A soft-walled lithium cell must not rattle or be dented inside its hard plastic case. Four of these go round each cell, one at each end and two on top, so 800,000 are needed a year.

- Cell: 17 mm wide, 50 mm long, 7.5 mm high, 12.6 g.
- Gap to the case: 0.7 mm at each end, 0.68 mm on top.
- The case's rear wall backs the middle 14 mm of the cell's width.
- At the front, two metal tabs leave the cell 6 mm above its underside and must stay free.
- On top, the lid is solid only in strips 5.8 mm long, measured along the cell.
- In a fall of 1 m the cell brings 0.12 J.
- They go onto the cell by hand, before it is laid in the case.

One size for all four places saves a second die and any sorting at the bench. The tightest places set it: 14 mm is the width that the rear wall backs, and 5 mm fits both the lid's 5.8 mm strips and the space under the front tabs.

I use closed-cell foam 1 mm thick. In the 0.7 mm gap it is squeezed by 30%, so it holds the cell without play and can still give a little when the craft falls. It can't take up the fall. Soft foam is pressed solid at about 0.3 mm, which leaves 0.4 mm of travel. At some 0.15 N/mm² on 70 mm², an end pad pushes back with about 10 N and takes 4 mJ, a thirtieth of the 0.12 J. A pad that took it all at that force would need 12 mm of travel, for which the case has no room. So the pads stop the rattle and spread the blow, but the rest of the craft must yield to soften it, and these pads alone don't keep the cell from being dented. Before the die is ordered, whole craft must be dropped from 1 m on nose, tail and top, and their packs opened to look for dents. 

The sheet is self-adhesive, so the pads stay on the cell while it is lowered into the case. They are cut on a steel-rule die, with corners rounded by 0.5 mm.

The model, in build123d:

```python
"""Cell pad."""

from build123d import *

FOAM_R = 0.5  # the corners of die-cut pads
CELL_PAD = (14, 5, 1)


def pads(size, *centres, r=0):
    with BuildSketch() as sketch:
        with Locations(*centres or [(0, 0)]):
            RectangleRounded(*size, r) if r else Rectangle(*size)
    return sketch.sketch


with BuildPart() as pad:
    extrude(pads(CELL_PAD[:2], r=FOAM_R), amount=CELL_PAD[2])

result = pad.part
```
